This upright carries a roller rail that feeds 5 kg blanks into a draw die, and it stands in a socket 23 mm square inside and 60 mm tall. An M8 clamp screw with a 90° cone, 4 mm across at its tip, enters at the socket's mid-height: the rail's roller axes must lie 72 mm above the screw when parked, and 152 mm above it at work, after a quarter turn clockwise seen from above, without relying on friction for height. The rail's two side plates, 22 mm apart, reach 42 mm below the roller axes, with a 32 mm roller 12 mm to one side of the upright's axis and the outermost one 174 mm away; a clamping bolt's seat lies 275 mm below the socket, all of it gets oily, and 40 are needed a year.

Bar 22 mm square fits between the side plates, which are welded to it, and slides into the socket with 1 mm to spare. The square holds the rail's direction.

Height is set by two dimples for the screw's cone, 55 and 135 mm below the top. They lie on neighbouring faces, because the rail is turned a quarter between its two positions. Each is a cone 8 mm wide and 2 mm deep over a 4 mm pilot hole, so the screw seats on its flank and not on its tip.

The top ends 17 mm below the roller axes, 1 mm under the nearest roller, and leaves 25 mm of overlap with the side plates for welding. The post is 300 mm long, and parked it stays 60 mm above the bolt's seat.

A whole blank on the last roller bends it with 49 N x 174 mm = 8,500 N·mm, under 10 MPa even at a dimple. Sawn S235 bar is therefore ample, and it welds well.

The model, in FreeCAD:

```python
"""Rail post, upright, with the middle of its top at the origin.

MOUNT_Z and RAIL_Z are the heights of the clamp screw and of the parked roller axes above the die's base.
"""

import FreeCAD as App
import Part
from FreeCAD import Vector

MOUNT_Z = 365
POST = 22
POST_R = 2
POST_L = 300
CLAMP_D = 8
CLAMP_TIP, DIMPLE_PILOT = 2, 5  # the screw's cone sits so deep in a dimple of the post
RAIL_Z = 437
POST_TOP = -17
RAIL_RISE = 80  # at work the roller axes lie so much higher than parked

PARKED = MOUNT_Z - RAIL_Z - POST_TOP  # the clamp's height on the post
DIMPLES = [
    (Vector(POST / 2, 0, PARKED), Vector(1, 0, 0)),
    (Vector(0, POST / 2, PARKED - RAIL_RISE), Vector(0, 1, 0)),
]  # parked, and at work


def bore(shape, mouths, d, depth):
    for point, normal in mouths:
        shape = shape.cut(Part.makeCylinder(d / 2, depth, point, -normal))
    return shape


def countersink(shape, mouths, d, mouth, depth):
    shape = bore(shape, mouths, d, depth)
    for point, normal in mouths:
        shape = shape.cut(Part.makeCone(mouth / 2, d / 2, (mouth - d) / 2, point, -normal))
    return shape


post = Part.makeBox(POST, POST, POST_L, Vector(-POST / 2, -POST / 2, -POST_L))
post = post.makeFillet(POST_R, [e for e in post.Edges if abs(e.Length - POST_L) < 0.001])
post = countersink(post, DIMPLES, CLAMP_D - 2 * CLAMP_TIP, CLAMP_D, DIMPLE_PILOT)

result = post
Part.show(result)
```
